A wall-mounted drive has a steel hood 440 mm wide, and this panel closes its front, before conductors at up to 679 V; any metal panel here would need its own earth bond. Heights count from the top edge of the steel cover below, which is fitted later: the hood's two side flanges run from 14 to 260 mm, are 26 mm wide, end flush with the hood's sides and carry M6 threads at 28 and 236 mm, 207.5 mm either side of the middle. The hood's roof turns down in front of the panel to 254 mm, its inside is at 263.5 mm, and the lip's distance from the flanges can follow the panel; split steel rings 8.5 mm across are in stock for screws through soft materials, and 2,000 panels are needed a year.

An insulating panel needs no earth bond, so I use flame-retardant polycarbonate, 3 mm thick. It is flat, and a router cuts it from sheet without a product tool.

It is 440 mm wide, flush with the hood, and 255 mm high, from 2.5 to 257.5 mm above the steel cover. The top edge thus reaches 3.5 mm up behind the roof's lip and can't be pulled forward. To fit it, the installer holds it 4 mm low, moves it back and pushes it up. That needs the steel cover off, which the order of assembly gives.

The four holes are 8.5 mm and take the split steel rings. The M6 screws then clamp on steel, and the plastic doesn't creep away under their heads. The corners have a radius of 2 mm.

The part in CadQuery (millimetres):

```python
"""Hood front. z points up, and the top edge of the steel cover below is at z = 926."""

import cadquery as cq


def both(*points):
    """Each point and its mirror image in the first coordinate."""
    return [(side * u, v) for u, v in points for side in (-1, 1)]


FRONT = -372
HOOD_HALF = 220
PANE_T, PANE_Z = 3, (928.5, 1183.5)
PANE_BUSH_D = 8.5
PANE_SCREWS = both((207.5, 954), (207.5, 1162))


result = (
    cq.Workplane("XZ", origin=(0, FRONT, 0))
    .moveTo(0, sum(PANE_Z) / 2)
    .rect(2 * HOOD_HALF, PANE_Z[1] - PANE_Z[0])
    .extrude(-PANE_T)
    .edges("|Y")
    .fillet(2)
    .pushPoints(PANE_SCREWS)
    .hole(PANE_BUSH_D)
)
```
